Wall between a cabinet's wet front and electrical rear bays; 30 a year.

Datum: x from the middle, y from the front, z from the floor, in mm.

- Edges: posts' inner faces at x ±273.5, y 510 to 560; floor z 95; deck, on rails, z 932.
- Front: vessels and valves need up to y 520; above z 840, parts under the deck reach y 551.
- Rear: a shelf at z 350; electrics (7 kg, centre within 100) reach 194 behind the wall's front face; rear panel from y 748.5.
- Plates on M4 standoffs: electrics 436 × 366 about (0, 565); valves 150 × 280 about (-160, 600).
- M4 screws from the front: (±45, 410), (±240, 510), (±240, 565), (10, 742), (45, 674).
- Exhaust tube: 50.8 at (220, 240); four M4 on a 74 circle.
- Grommets for 25 holes in 1.5 sheet: (±256, 375), (-200, 300).
- Developer splashes in front.

The wall has to keep splashes off the electrics, yet both bays want the same depth. At y 520 throughout, it would hit the parts under the deck. At y 556 throughout, the electrics would reach 556 + 194 = 750 and strike the rear panel. So it steps back 36 mm at z 775, above both equipment plates, and clears the parts under the deck by 5 mm.

I laser cut it from 1.5 mm DC01, which suits the grommets, and fold it twice.  Both upright parts stay within the posts' depth, so their edges can be welded. At 547 mm, exactly the distance between the posts, the wall could jam on its way in. So it is 546 mm wide, which leaves 0.5 mm a side for the weld to bridge. It is powder coated with the cabinet.

The electrics pull lightly: 70 N × 100 / 366 = 19 N, shared by the two upper standoffs. Eight 7.1 mm holes take pressed standoffs and twelve of 5.4 mm take clinch nuts.

Nothing pierces the lowest 115 mm, where a leak would collect. The top ends 1 mm clear of the deck.

The bare wall would let splashes through that 1 mm gap, the seams between the stitch welds, and the open grommets, whose 21 mm bores the cables and tubes fill less than half. So I close all three. A soft strip of closed-cell EPDM foam, 10 mm wide and 3 mm thick, is stuck under the deck from post to post, and the wall's top edge presses 2 mm into it. Sealant runs along the seams on the wet side after coating, and sealing putty fills the grommets once the cables and tubes are in. The developer is a dilute alkali, so the sealant and putty are grades that withstand it.

CAD program (build123d, mm):

```python
"""Partition. Drawn as seen from the front, y being the height over the floor; it steps back behind the parts under the deck.
z points to the cabinet's front, from the lower part's rear face, which lies 521.5 behind that front."""

import math
from build123d import *

SIDES = (-1, 1)
CLINCH_HOLE = 5.4
STANDOFF_D = 7.1
SHEET = 1.5
WIDTH = 650
BASE_Z, DECK_Z = (90, 95), (932, 935)
POST = 50
FRAME_X = WIDTH / 2 - SHEET
INNER_X = FRAME_X - POST
SIDE_GAP = 0.5  # lets the wall in between the posts; the weld bridges it
HALF_WIDTH = INNER_X - SIDE_GAP
PARTITION_STEP = 36
PARTITION_STEP_Z = 775
TRUNK_X = 256  # the harness runs along both sides
PARTITION_PORTS = [(-TRUNK_X, 375), (TRUNK_X, 375), (-200, 300)]
PORT_D = 25
SEPARATOR_Z = (450, 605)
BRACKET_SCREWS = 90
BRACKET_SCREW_Z = SEPARATOR_Z[0] - 40
DUCT_D = 50.8
DUCT_X = 220
DUCT_Z = (545, 240)
DUCT_BOLTS = 74
VALVE_PLATE_AT = (-160, 600)
VALVE_PLATE_SCREWS = (150, 280)
FILTER_CLIP_ARM = 26
GAS_FILTER_AT = (45, 700)
ELECTRIC_MID = 565
ELECTRIC_SCREWS = (436, 366)
CLIP_ARM = 16
WALL_CLIP_Z = (565, 510)
ARM_CLIP_AT = (10, 758)
CUT = Mode.SUBTRACT


def polar(radius, angle):
    return radius * math.cos(math.radians(angle)), radius * math.sin(math.radians(angle))


def circle_of(diameter, count, start=45):
    return [polar(diameter / 2, start + 360 * k / count) for k in range(count)]


def corners(along, across, at=(0, 0)):
    """Four places on a rectangle, or two if one side is 0."""
    return sorted({(at[0] + a * along / 2, at[1] + b * across / 2) for a in SIDES for b in SIDES})


def mid(pair):
    return (pair[0] + pair[1]) / 2


def rod(d, z0, z1, mode=Mode.ADD):
    with Locations((0, 0, (z0 + z1) / 2)):
        Cylinder(d / 2, abs(z1 - z0), mode=mode)


def holes(places, d, z0, z1):
    with Locations(*places):
        rod(d, z0, z1, CUT)


def slab(w, h, z0, z1, r=0, mode=Mode.ADD):
    with BuildSketch(Plane.XY.offset(z0), mode=Mode.PRIVATE) as outline:
        RectangleRounded(w, h, r) if r else Rectangle(w, h)
    add(Solid.extrude(outline.sketch.face(), (0, 0, z1 - z0)), mode=mode)


def fold(turn, reach, t, half, *legs):
    """Folds legs from the edge of a flat that lies on z = 0 to t, with an inner radius of t.
    The edge lies reach along y, turned about z. A leg is (angle, flat length, half width at its root, at its tip)."""
    edge = Rot(Z=turn) * Pos(Y=reach)
    for angle, length, root, tip in legs:
        half, pivot = min(half, root), 2 * t if angle > 0 else -t
        section = Face(Wire.make_polygon([(-half, 0, 0), (half, 0, 0), (half, 0, t), (-half, 0, t)]))
        add(edge * Solid.revolve(section, abs(angle), Axis((0, 0, pivot), (angle, 0, 0))))
        edge = edge * Pos(Z=pivot) * Rot(X=angle) * Pos(Z=-pivot)
        flat = Face(Wire.make_polygon([(-root, 0), (root, 0), (tip, length), (-tip, length)]))
        add(edge * Solid.extrude(flat, (0, 0, t)))
        edge, half = edge * Pos(Y=length), tip


PARTITION_NUTS = corners(BRACKET_SCREWS, 0, (0, BRACKET_SCREW_Z)) + [(DUCT_X + x, DUCT_Z[1] + z) for x, z in circle_of(DUCT_BOLTS, 4)]
CLIP_NUTS = [(s * (TRUNK_X - CLIP_ARM), z) for s in SIDES for z in WALL_CLIP_Z] + [(ARM_CLIP_AT[0], ARM_CLIP_AT[1] - CLIP_ARM), (GAS_FILTER_AT[0], GAS_FILTER_AT[1] - FILTER_CLIP_ARM)]
VALVE_STANDOFFS = corners(*VALVE_PLATE_SCREWS, VALVE_PLATE_AT)
ELECTRIC_STANDOFFS = corners(*ELECTRIC_SCREWS, (0, ELECTRIC_MID))

bend = PARTITION_STEP_Z - 2 * SHEET
with BuildPart() as wall:
    with Locations((0, mid((BASE_Z[1], bend)))):
        slab(2 * HALF_WIDTH, bend - BASE_Z[1], 0, SHEET)
    # a foam strip closes the gap of 1 under the deck
    fold(0, bend, SHEET, HALF_WIDTH, (-90, PARTITION_STEP - 3 * SHEET, HALF_WIDTH, HALF_WIDTH), (90, DECK_Z[0] - 1 - PARTITION_STEP_Z - SHEET, HALF_WIDTH, HALF_WIDTH))
    holes(PARTITION_PORTS, PORT_D, 0, SHEET)
    holes([(DUCT_X, DUCT_Z[1])], DUCT_D + 2, 0, SHEET)
    holes(PARTITION_NUTS + CLIP_NUTS, CLINCH_HOLE, 0, SHEET)
    holes(VALVE_STANDOFFS + ELECTRIC_STANDOFFS, STANDOFF_D, 0, SHEET)

result = wall.part
```
